Owners empty a robot vacuum's dirt bin through an opening in its top, 88 × 50 mm with 3 mm corners, and this is the lid that they open and shut by hand. Taking the bin's top face as zero, a foam gasket round the opening, from 0.7 to 3.2 mm outside its edge, should be squeezed to 1.5 mm and pushes back with 14 N, a polycarbonate catch 16 mm long lies below each short end with its underside at −9 mm and its face 0.1 mm inside the opening's edge, and the robot's ceiling passes at +5 mm when the bin slides in. There is 6 mm of free top behind the opening, 10 mm in front and to the right and 25 mm to the left; suction of 5,500 Pa draws the lid down, dust and rinsing water get everywhere, and 300,000 are needed a year.

The lid flexes its hooks every time the bin is emptied, so I mould it in polycarbonate, which stands repeated bending. The plate is 97 × 59 mm and 2 mm thick, 4.5 mm beyond the opening all round, and covers the gasket. Its top lies at 3.5 mm, 1.5 mm clear of the ceiling.

A hook 10 mm wide at each short end catches by about 0.6 mm. With 1.4 mm of thickness and 10.5 mm of length, springing that far strains it by about 1.2%. Sharp corners between hook and plate would multiply this strain, and polycarbonate cracks from notches, so both sides of each root have a radius of 0.7 mm, half the hook's thickness. The outer one clears the gasket by 0.25 mm.

The two barbs differ. The one under the finger tab slopes at 45°, so that lifting the tab frees it. Springing the hook takes 8 N, and with a friction of 0.5 between polycarbonate and polycarbonate the slope turns this into a pull of about 25 N. The gasket gives 7 N of it and leaves 18 N to the fingernail, which is all that fits into the 1.5 mm under the tab; a slope of 35° would take about 55 N and leave it 48 N. Even without friction the barb lets go only at 8 N, so it holds against the gasket. The far one is square and holds until the lid is tilted out. The tab reaches 13 mm beyond the opening on the left, where there is room.

Two ribs along the long sides drop into the opening with 0.4 mm of play; they centre the lid and keep the gasket from bowing its long sides up between the hooks. Suction is borne by the plate itself, which sags by about 0.25 mm across the opening. Two slides in the mould form the barbs.

CAD program (build123d, mm):

```python
"""Bin hatch. Heights count from the floor: the bin's top face, zero in the brief, lies at z = 70, 2 mm above BIN_TOP. +x is the left, -y the front."""

from build123d import *

WALL = 2
DRAFT = 0.6
SIDES = (1, -1)  # the way inward from the opening's first edge and from its second
BIN_TOP = 68
HATCH, CATCH_FOOT = (-56, 32, 40, 90), 61


def outline(*points):
    face = Face(Wire.make_polygon(points))
    return face if face.normal_at().Z > 0 else Face(Wire.make_polygon(points[::-1]))


def rect(x0, x1, y0, y1, r=0):
    with BuildSketch(mode=Mode.PRIVATE) as sketch:
        with Locations(((x0 + x1) / 2, (y0 + y1) / 2)):
            RectangleRounded(abs(x1 - x0), abs(y1 - y0), r) if r else Rectangle(abs(x1 - x0), abs(y1 - y0))
    return sketch.face()


def oblong(length, width, r=0, at=(0, 0)):
    return rect(at[0] - length / 2, at[0] + length / 2, at[1] - width / 2, at[1] + width / 2, r)


def grown(box, by):
    return box[0] - by, box[1] + by, box[2] - by, box[3] + by


def round_corners(face, r, *near):
    face = face.faces()[0]
    return face.fillet_2d(r, [face.vertices().sort_by_distance((*at, 0))[0] for at in near])


def prisms(sketch, start, end, draft=DRAFT, plane=Plane.XY, r=0):
    """The sketch drawn from start to end along the plane's normal, narrowing by the draft; r rounds the edges of its end."""
    solids = []
    for face in [f for part in (sketch if isinstance(sketch, list) else [sketch]) for f in part.faces()]:
        solid = Solid.extrude(face.moved(Pos(0, 0, start)), (0, 0, end - start))
        if draft:
            solid = solid.draft([f for f in solid.faces() if abs(f.normal_at().Z) < 0.5], Plane((0, 0, start), z_dir=(0, 0, end - start)), draft)
        if r:
            solid = solid.fillet(r, solid.edges().group_by(Axis.Z)[-1 if end > start else 0])
        solids.append(solid.moved(plane.location))
    return solids


def pad(sketch, start, end, draft=DRAFT, plane=Plane.XY, r=0):
    add(prisms(sketch, start, end, draft, plane, r))


FRONT = Plane.XZ  # sketch in x and z, drawn along -y
HATCH_Z = BIN_TOP + WALL + 1.5
HATCH_BARBS = [[(-0.55, CATCH_FOOT - 1.1), (-0.55, CATCH_FOOT - drop), (0.25, CATCH_FOOT + rise)] for drop, rise in ((0.03, -0.03), (0.67, 0.13))]  # square; 45 degrees under the tab
HOOK_ROOT = 0.7  # radius on both sides of a hook's root

x0, x1, y0, y1 = HATCH
middle = (y0 + y1) / 2
with BuildPart() as hatch:
    pad([rect(*grown(HATCH, 4.5), 7), oblong(26, 20, 4, (x1, middle))], HATCH_Z, HATCH_Z + WALL, 0)  # with a tab to lift it by
    pad([rect(x0 + 6, x1 - 6, y + s * 0.4, y + s * 1.7) for s, y in zip(SIDES, (y0, y1))], HATCH_Z, HATCH_Z - 3, 0)
    for s, x, barb in zip(SIDES, (x0, x1), HATCH_BARBS):
        head = [(-1, HATCH_Z), (-1, HATCH_Z + 1), (3, HATCH_Z + 1), (3, HATCH_Z)]  # lies within the plate
        section = [(0.25, HATCH_Z), *head, (1.7, HATCH_Z), (1.5, CATCH_FOOT - 3.5), (0.6, CATCH_FOOT - 3.5), *barb]
        hook = outline(*[(x + s * d, z) for d, z in section])
        pad(round_corners(hook, HOOK_ROOT, *[(x + s * d, HATCH_Z) for d in (0.25, 1.7)]), -middle - 5, -middle + 5, 0, FRONT)

result = hatch.part
```
